- Brings fire water down from a supply hose's elbow to the valves of a monitor module.
- Datum: the centre of its lower end, where it meets a reducer of 114.3 mm outside and 101.6 mm bore. It leaves there level, toward the module's side.
- Upper end: 460.2 mm further out and 735.7 mm higher, again level and pointing outward, to an elbow of the same section.
- Between them it must stand upright in the open notch of a stay, 276.8 mm out and about 335 mm up, and is tacked to it there.
- A pressure transmitter on top and a drain underneath need sockets of 22 mm in the lower level run.
- Flow 80 L/s; pressure 16 bar; foam mixture possible.
- Number needed: 30 a year.

Elbows and straight lengths would make this S-shape with four inner welds. One mandrel-bent pipe has none, and its wide bends lose less pressure. At 80 L/s the water runs at 9.9 m/s, so that counts.

The pipe is 114.3 × 6.35 in stainless 304, the same section as its neighbours, so the bore has no step. At 16 bar the hoop stress is 1.6 × 101.6 / (2 × 6.35) = 13 MPa; the wall is set by the matching weld ends, not by pressure.

Both bends turn 90° on a radius of 171 mm, one and a half diameters. That leaves straights of 105.8, 393.7 and 12.4 mm. The middle one passes the stay. The last is too short to grip in a bender, and so is the first, at under one diameter where a clamp usually wants about two. Both ends are therefore left long and trimmed after bending.

Two 22 mm holes for the sockets lie 32 mm from the lower end, one at the crown and one at the lowest point, where the drain empties the pipe.

The part in OpenSCAD (millimetres):

```openscad
// Feed pipe.

$fn = 96;
eps = 0.01;

T10 = 9.53;
DN100 = 114.3;  // pipe outside diameter
PIPE_WALL = 6.35;
ELBOW_R_DN80 = 76.2;  // ASME B16.9 short-radius elbows
ELBOW_R_DN100 = 101.6;
REDUCER_L = 102;
SOCKET_HOLE = 22;
SHELF_Z = 1087;
GLAND_L = 29;
HOUSING_H = 93;
CAP_H = 10;
CAP_Z = HOUSING_H + CAP_H;
LOWER_BACK = SHELF_Z - T10 - CAP_Z;
MAIN_Z = LOWER_BACK - GLAND_L - ELBOW_R_DN80;
FEED_X = 455;
FEED_Z = 1605;
FEED_R = 171;
HOSE_X = 740;
FEED_TAPPING = 32;
BEND_STEPS = 36;  // facets along each bend

FEED_START = ELBOW_R_DN80 + REDUCER_L;
FEED_MOVES = [
    FEED_X - FEED_R - FEED_START,
    [90, FEED_R],
    FEED_Z - MAIN_Z - 2 * FEED_R,
    [-90, FEED_R],
    HOSE_X - ELBOW_R_DN100 - FEED_X - FEED_R
];

function polar(r, angle, centre = [0, 0]) = centre + r * [cos(angle), sin(angle)];

// A centre line from the origin along +x: a length, or [degrees, radius] to the left.
// Each station is [point, heading].
function bent_path(moves, at = [0, 0], heading = 0, i = 0) =
    i == len(moves) ? [[at, heading]] :
    is_list(moves[i]) ?
        let (
            angle = moves[i][0],
            r = moves[i][1],
            hand = angle > 0 ? 90 : -90,
            centre = polar(r, heading + hand, at),
            start = heading - hand
        )
        concat(
            [for (k = [0 : BEND_STEPS - 1])
                let (turn = angle * k / BEND_STEPS)
                [polar(r, start + turn, centre), heading + turn]],
            bent_path(moves, polar(r, start + angle, centre), heading + angle, i + 1)
        ) :
        concat(
            [[at, heading]],
            bent_path(moves, polar(moves[i], heading, at), heading, i + 1)
        );

// A ring of points square to the centre line.
function ring(r, station) = [
    for (i = [0 : $fn - 1])
        let (
            a = 360 * i / $fn,
            p = polar(r * cos(a), station[1] + 90, station[0])
        )
        [p.x, p.y, r * sin(a)]
];

// The skin runs out along the outside and back along the bore.
module bent_tube(d, wall, moves) {
    path = bent_path(moves);
    last = len(path) - 1;
    rows = 2 * len(path);
    points = concat(
        [for (s = path) each ring(d / 2, s)],
        [for (k = [last : -1 : 0]) each ring(d / 2 - wall, path[k])]
    );
    faces = [
        for (k = [0 : rows - 1], i = [0 : $fn - 1])
            let (
                row = k * $fn,
                next = ((k + 1) % rows) * $fn,
                j = (i + 1) % $fn
            )
            each [
                [row + i, next + i, next + j],
                [row + i, next + j, row + j]
            ]
    ];
    polyhedron(points = points, faces = faces, convexity = 6);
}

difference() {
    bent_tube(DN100, PIPE_WALL, FEED_MOVES);
    for (way = [1, -1])  // the pressure transmitter above, a drain below
        translate([FEED_TAPPING, way * (DN100 / 2 + eps), 0])
            rotate([way * 90, 0, 0])
                cylinder(d = SOCKET_HOLE, h = 10 + eps);
}
```
